A toothed belt, 25 mm wide, tends to wander off its pulley. Design the side ring that keeps it on; each motor pulley has one on either side, which makes 400 a year.

The pulley's teeth are 62.5 mm across and 26 wide. Beside them is a round seat, 52 across and 2 wide. The pulley maker will roll the outer edge of that seat over the ring to hold it, and needs 1 mm of the width for this. The belt's back runs at 66 mm diameter. At the outer side a flat cover stands 3 mm from the end of the teeth, and the pulley turns at up to 4,000 rpm.

The belt edge only brushes the ring, but must not catch on it or be cut, also when it is laid on by hand. The drive runs dry, in a closed case.

The belt edge needs a smooth wall that leans away from it. I use a ring of 1 mm DC01 sheet, spun to a shallow flare. Up to the tips of the teeth, 62.5 mm, it is flat and lies against them. From there it leans outwards by 0.7 mm up to its rim at 71 mm, about 9°. The belt is so guided back without scraping, and finds its way in when laid on.

The rim stands 2.5 mm above the belt's back, so the belt can't climb over. Thickness and flare together take 1.7 mm and leave 1.3 mm to the cover.

One millimetre is also what the 2 mm seat leaves after the rolled edge. The bore is 52.3 mm, loose enough to drop on by hand before rolling. Soft sheet suits spinning, and the ring is tumbled and zinc plated, as it runs without oil.

CAD program (FreeCAD, mm):

```python
"""Motor pulley flange."""

import math
import FreeCAD as App
import Part
from FreeCAD import Vector

BELT_PITCH = 5
BELT_CORD = 0.57
MOTOR_TEETH = 40
MOTOR_OD = round(MOTOR_TEETH * BELT_PITCH / math.pi - 2 * BELT_CORD, 2)
FLANGE_T = 1
FLANGE_PLAY = 0.3
FLANGE_FLARE = 0.7
MOTOR_FLANGE = (52, 71)  # seat and outside
FLANGE_SECTION = [((MOTOR_FLANGE[0] + FLANGE_PLAY) / 2, 0), (MOTOR_OD / 2, 0), (MOTOR_FLANGE[1] / 2, FLANGE_FLARE)]


def revolved(*points):
    corners = [Vector(r, 0, z) for r, z in points]
    profile = Part.Face(Part.makePolygon(corners + corners[:1]))
    return profile.revolve(Vector(0, 0, 0), Vector(0, 0, 1), 360)


result = revolved(*FLANGE_SECTION, *[(r, z + FLANGE_T) for r, z in reversed(FLANGE_SECTION)])
Part.show(result)
```
